Above the hopper of a small street sweeper, a level deck must carry the air filter and tie the rear of the frame together. Measure x rearward from the rear axle and y from the centreline.

Below it stand two upright plates, inner faces at y ±355 and 5 mm thick, with a cross wall starting at x -112. Against their outer faces stand the posts that carry the rear wheels, at x ±40 and y ±360 to ±420; they end under the deck and are welded to it, and on a bump each pushes it inward with about 5 kN. Frame posts touch its side edges at y ±526. A cross rail lies on top with its rear face at x 519; nothing may stand out behind that. The filter's frame covers x -20 to 400 and y ±350, and dusty air rises into it from below. Its flange and hood are held by M5 screws at x 70, 190 and 380, y ±414, put in from above with no reach underneath. Filter, hood and fans weigh about 17 kg; bumps treble that. We build 200 machines a year.

The filter's load is only about 500 N on a bump. The wheel posts push with 5 kN in the plate's own plane, 57 mm off the middle of the band ahead of the air opening. If that band took it alone, it would see 5000 / (110 x 5) = 9 N/mm² and 5000 x 57 / (5 x 110² / 6) = 28 N/mm², together 37 of the steel's 235 N/mm². The push also squeezes the band. As a loose strip, 710 mm long between the upright plates, it would buckle at π² x 210000 x (110 x 5³ / 12) / 710² = 4700 N, so it needs the cross wall welded under its front edge. With that edge held and the other free, it buckles only at about 0.43 x 190000 x (5 / 110)² = 169 N/mm², over four times the 37. So the threads and the frame set this part, not bending.

I use a flat S235 plate, laser-cut, 5 mm thick. That gives the six M5 screws one diameter of thread and saves nuts that nobody could hold. It runs from x -112 to 519 and out to y ±526, so one plate joins the cross wall, both upright plates and the posts by welding, and ends flush with the rear rail.

The air opening is 384 x 664 mm with rounded corners. It leaves an 18 mm ledge under the filter's frame all round, for support and sealing. The plate keeps 110 mm of width ahead of the opening and 137 mm behind it, and these two bands tie left to right.

The model, in FreeCAD:

```python
"""Dust deck."""

import FreeCAD as App
import Part
from FreeCAD import Vector

RECESS_X = 528
DUST_X = -112
DUST_DECK_T = 5
FRAME_Y = 526  # the inner face of the upper frame
FILTER_X = (-20, 400)
FILTER_Y = 350
HOOD_BOLTS = [(x, y) for x in (70, 190, 380) for y in (-414, 414)]


def slab(us, vs, r, depth):
    """A plate on the XY plane with its upright edges rounded."""
    box = Part.makeBox(us[1] - us[0], vs[1] - vs[0], depth, Vector(us[0], vs[0], 0))
    return box.makeFillet(r, [e for e in box.Edges if e.BoundBox.ZLength > depth / 2])


def holes(centres, d, depth):
    return [Part.makeCylinder(d / 2, depth, Vector(x, y, 0)) for x, y in centres]


deck = slab((DUST_X, RECESS_X - 9), (-FRAME_Y, FRAME_Y), 4, DUST_DECK_T)
deck = deck.cut(slab((FILTER_X[0] + 18, FILTER_X[1] - 18), (-FILTER_Y + 18, FILTER_Y - 18), 30 - 18, DUST_DECK_T))
deck = deck.cut(holes(HOOD_BOLTS, 5, DUST_DECK_T))

result = deck
Part.show(result)
```
